This piece links a robotic hand's turning shaft to the tilting hand above. Datum: turn axis, underside z = 0, y rearward; mm.
- Hub: steel hexagon, 12 across flats (facing ±y), z 0–16. M3 cross screw from behind at z 8, head seat y 8.
- Fixed post: radius 19.3–22.7, at 52–78° from x, top z 2.4. It stops the turn at ±90°.
- Two motors, 24 × 12 × 10 high, on line z 27.6; gearbox faces x ±29, shafts outward. Pinions: diameter 10.2, x 30–35; 6 mm journals to x 39.
- Motor clamp: feet at z 21, heel at y 8.6; M3 screws at (±23, 15) and (0, −2).
- Hand: tilts about z 57.2, flat underside 21.6 lower, stopped at ±20°. Its gear sectors: radius 26.1, x 30.5–34.5.
- Sixteen 0.9 mm leads pass at (9.5, 8.5), their eight sockets threaded up through first, one by one; two lead sockets, 5.6 × 4.2 × 7.5 like the rest, stay on this piece.
- Peak torque: turn 1 N·m, tilt 2.5 N·m. One needed.

One piece has to locate the hub, the motors and both sets of stops, and only one is needed, so I print it in PLA, standing on its underside.

The body is 92 × 50 × 21 mm with round ends. The hexagon's seat is 16 mm deep with 0.1 mm a side for glue, so flats carry the turning torque and the hub bears on the seat's floor. The post spans 26° and must travel 180°, so its track is 206° long; it is 3 mm deep, which leaves 0.6 mm over the post.

On top, each motor drops into a pocket 2.2 mm deep. Blocks at both ends house the pinions and carry the journals in 6.2 mm saddles. Their tops are bevelled at 20°, placed so that the hand's underside lands flat on them at full tilt. They are hollowed to clear the sectors by 0.5 mm. The leads' hole is 9 mm wide for their sockets, which are 7 mm across corners: the last one, held against the hole's wall, leaves a gap 3.8 mm deep for the fourteen leads already through. Ribs hold the two sockets that stay.

The part in build123d (millimetres):

```python
"""Middle wrist. Its underside is drawn at z = 36, so every height here is 36 mm more than in the brief."""

import math
from build123d import *

PLAY = 0.3  # between printed faces
SNUG = 0.1  # a side, round a motor
BOND = 0.1  # a side, for glue
LEAD_IN = 0.5
N20_W = 12
N20_H = 10
N20_GEARS = 9
N20_CAN = 15
N20_L = N20_GEARS + N20_CAN
N20_SHAFT_L = 10
JOURNAL_D = 6  # stub of a pinion: it runs in a saddle, which shares the side load with the gearbox
SADDLE_D = JOURNAL_D + 2 * SNUG
LEAD_SOCKET = (5.6, 4.2, 7.5)
RACK_WALL = 1.4
RACK_PITCH = LEAD_SOCKET[0] + 2 * BOND + RACK_WALL
M2, M3 = 2, 3
FIXING = {M2: (2.4, 4.4, 3, 4), M3: (3.4, 6.5, 4, 5)}
TURN_RANGE = 90
POST_R, POST_START, POST_ARC, TRACK_DEPTH = (19.3, 22.7, 27), 52, 26, 3  # the turn's stop: a post that runs in a track under the middle wrist
MIDDLE_W, MIDDLE_D, MIDDLE_Z, MIDDLE_TOP = 92, 50, 36, 57
TILT_MOTOR_Z, TILT_X = 63.6, 29  # the tilt motors' line, and the gearbox faces on it
CRADLE_W, CRADLE_D, CRADLE_H, DIVIDER = 61, 17, 3.8, 4
CRADLE_TOP = MIDDLE_TOP + CRADLE_H
BLOCK_X, BLOCK_TOP, BLOCK_WINDOW = 40.5, 67.4, (3.5, 3)  # a block at each end of the cradle houses a pinion, and stops the tilt
TURN_HUB_FLATS, TURN_HUB_TOP = 12, 52  # steel hexagon in the middle wrist
CROSS_Z = 44
CROSS_SEAT = 8
WRIST_WAY, WAY_D = (9.5, 8.5), 9  # the leads' way through the middle wrist
TILT_RACK_AT = (-5, 16.5)
TILT = 20
MODULE = 0.8
PINION_TEETH = 10
SECTOR_TEETH = 64
SHIFT = 0.4
TILT_Z = TILT_MOTOR_Z + MODULE * (PINION_TEETH + SECTOR_TEETH) / 2
PINION_R, SECTOR_R = MODULE * (PINION_TEETH / 2 + 1 + SHIFT), MODULE * (SECTOR_TEETH / 2 + 1 - SHIFT)
PINION_GAP, PINION_W = 1, 5  # from the gearbox's face
SECTOR_T = 4
AXLE_L = 65
SECTOR_X = (AXLE_L - SECTOR_T) / 2  # the sectors' inner faces
CLAMP_Z = TILT_MOTOR_Z + N20_H / 2
FOOT_SCREWS = [(-23, 15), (23, 15)]
CLAMP_SCREW = (0, -2)
UPPER_Z = 71.6
TILT_MOTORS = [Pos(way * TILT_X, 0, TILT_MOTOR_Z) * Rot(-90, 0, 0) * Rot(0, way * 90, 0) for way in (-1, 1)]
TILT_RACK = Pos(*TILT_RACK_AT, MIDDLE_TOP + LEAD_SOCKET[1] / 2) * Rot(-90, 0, 0) * Rot(0, -90, 0)


def block(x, y, z):
    """A box between three pairs of limits."""
    with BuildPart() as box:
        with Locations((min(x), min(y), min(z))):
            Box(abs(x[1] - x[0]), abs(y[1] - y[0]), abs(z[1] - z[0]), align=Align.MIN)
    return box.part


def rod(d, start, end):
    with BuildPart() as bar:
        with BuildSketch(Plane(start, z_dir=Vector(end) - Vector(start))):
            Circle(d / 2)
        extrude(amount=(Vector(end) - Vector(start)).length)
    return bar.part


def bore(d, start, end, both=False):
    """A hole with a lead-in at its start, or at both ends."""
    length, r = (Vector(end) - Vector(start)).length, d / 2
    far_end = [(r, length - LEAD_IN), (r + LEAD_IN, length)] if both else [(r, length)]
    with BuildPart() as hole:
        with BuildSketch(Plane.XZ):
            Polygon((0, 0), (r + LEAD_IN, 0), (r, LEAD_IN), *far_end, (0, length), align=None)
        revolve(axis=Axis.Z)
    return Plane(start, z_dir=Vector(end) - Vector(start)).location * hole.part


def u_slot(d, z0, z1, reach=N20_H):
    """A round-bottomed slot along z, open toward -y."""
    with BuildPart() as slot:
        with BuildSketch(Plane.XY.offset(z0)):
            Circle(d / 2)
            Rectangle(d, reach, align=(Align.CENTER, Align.MAX))
        extrude(amount=z1 - z0)
    return slot.part


def ring_part(radii, heights, start, arc):
    """A part of a ring about z, from the angle start on."""
    with BuildPart() as ring:
        with BuildSketch(Plane.XZ):
            with Locations((radii[0], heights[0])):
                Rectangle(radii[1] - radii[0], heights[1] - heights[0], align=Align.MIN)
        revolve(axis=Axis.Z, revolution_arc=arc)
    return Rot(0, 0, start) * ring.part


def slots(count):
    """The places of the sockets in a rack."""
    return [Pos((k - (count - 1) / 2) * RACK_PITCH, 0, 0) for k in range(count)]


def rack(count):
    """Ribs that locate a row of lead sockets; each socket's leads leave between two shoulders."""
    w, t, l = LEAD_SOCKET
    half, side = (count * RACK_PITCH + RACK_WALL) / 2, w / 2 + BOND
    with BuildPart() as ribs:
        add(block((-half, half), (-t / 2, t / 2), (-l - RACK_WALL, -RACK_WALL)))
        for place in slots(count):
            with BuildSketch(Plane(place * Pos(0, 0, -l))):
                Polygon((-side, t / 2), (-side, PLAY - t / 2), (-side - PLAY, -t / 2), (side + PLAY, -t / 2), (side, PLAY - t / 2), (side, t / 2), align=None)
            extrude(amount=l, dir=(0, 0, 1), mode=Mode.SUBTRACT)
            add(place * block((1 - side, side - 1), (-t, t), (-2 * l, 0)), mode=Mode.SUBTRACT)
    return ribs.part


def cradle_end():
    """The block at the cradle's right end; the hand's underside lands flat on its bevels at full tilt."""
    half, slope = CRADLE_D / 2, math.tan(math.radians(TILT))
    landing = TILT_Z - (TILT_Z - UPPER_Z) / math.cos(math.radians(TILT))  # where that underside cuts the middle plane
    with BuildPart() as end:
        with BuildSketch(Plane.YZ.offset(CRADLE_W / 2)):
            Polygon((0, MIDDLE_TOP), (half, MIDDLE_TOP), (half, landing - half * slope), ((landing - BLOCK_TOP) / slope, BLOCK_TOP), (0, BLOCK_TOP), align=None)
            mirror(about=Plane.YZ)
        extrude(amount=BLOCK_X - CRADLE_W / 2)
        add(block((CRADLE_W / 2, CRADLE_W / 2 + BLOCK_WINDOW[0]), (-half, half), (MIDDLE_TOP, MIDDLE_TOP + BLOCK_WINDOW[1])), mode=Mode.SUBTRACT)
        add(rod(2 * (SECTOR_R + LEAD_IN), (0, 0, TILT_Z), (SECTOR_X + SECTOR_T + LEAD_IN, 0, TILT_Z)), mode=Mode.SUBTRACT)
    return end.part


clear, counterbore, insert, insert_l = FIXING[M3]
with BuildPart() as middle:
    with BuildSketch(Plane.XY.offset(MIDDLE_Z)):
        SlotOverall(MIDDLE_W, MIDDLE_D)
    extrude(amount=MIDDLE_TOP - MIDDLE_Z)
    # cradle: each motor drops in from above with its pinion on
    add(block((-CRADLE_W / 2, CRADLE_W / 2), (-CRADLE_D / 2, CRADLE_D / 2), (MIDDLE_TOP, CRADLE_TOP)))
    add(block((-DIVIDER / 2, DIVIDER / 2), (-CRADLE_D / 2, -5), (MIDDLE_TOP, CLAMP_Z - 2 * PLAY)))
    with PolarLocations(0, 2):
        add(cradle_end())
    for motor in TILT_MOTORS:
        for y, gap in ((N20_H / 2, SNUG), (TILT_MOTOR_Z - CRADLE_TOP + LEAD_IN, SNUG), (TILT_MOTOR_Z - CRADLE_TOP, SNUG + LEAD_IN)):
            with BuildSketch(Plane(motor * Pos(0, y, -N20_L / 2) * Rot(90, 0, 0))):
                Rectangle(N20_W + 2 * gap, N20_L + 2 * gap)
        loft(ruled=True, mode=Mode.SUBTRACT)
        add(motor * u_slot(2 * (PINION_R + LEAD_IN), 0, PINION_GAP + PINION_W + LEAD_IN), mode=Mode.SUBTRACT)
        add(motor * u_slot(SADDLE_D, 0, N20_SHAFT_L + PLAY), mode=Mode.SUBTRACT)
        add(motor * rod(clear, (0, 0, 0), (0, 0, BLOCK_X - TILT_X)), mode=Mode.SUBTRACT)
    for (x, y), z in (*((at, MIDDLE_TOP) for at in FOOT_SCREWS), (CLAMP_SCREW, CRADLE_TOP)):
        add(bore(insert, (x, y, z), (x, y, z - insert_l - 2)), mode=Mode.SUBTRACT)
    add(TILT_RACK * rack(2))
    add(bore(WAY_D, (*WRIST_WAY, MIDDLE_Z), (*WRIST_WAY, CRADLE_TOP)), mode=Mode.SUBTRACT)
    # seat of the turn hub, which bears on its floor; the cross bolt's hole; the stop post's track
    for z, gap in ((MIDDLE_Z, BOND + LEAD_IN), (MIDDLE_Z + LEAD_IN, BOND), (TURN_HUB_TOP, BOND)):
        with BuildSketch(Plane.XY.offset(z)):
            RegularPolygon(TURN_HUB_FLATS / 2 + gap, 6, major_radius=False)
    loft(ruled=True, mode=Mode.SUBTRACT)
    add(rod(clear, (0, 0, CROSS_Z), (0, CROSS_SEAT, CROSS_Z)), mode=Mode.SUBTRACT)
    add(rod(counterbore, (0, CROSS_SEAT, CROSS_Z), (0, MIDDLE_D, CROSS_Z)), mode=Mode.SUBTRACT)
    add(ring_part((POST_R[0] - PLAY, POST_R[1] + PLAY), (MIDDLE_Z, MIDDLE_Z + TRACK_DEPTH), POST_START - TURN_RANGE, POST_ARC + 2 * TURN_RANGE), mode=Mode.SUBTRACT)

result = middle.part
```
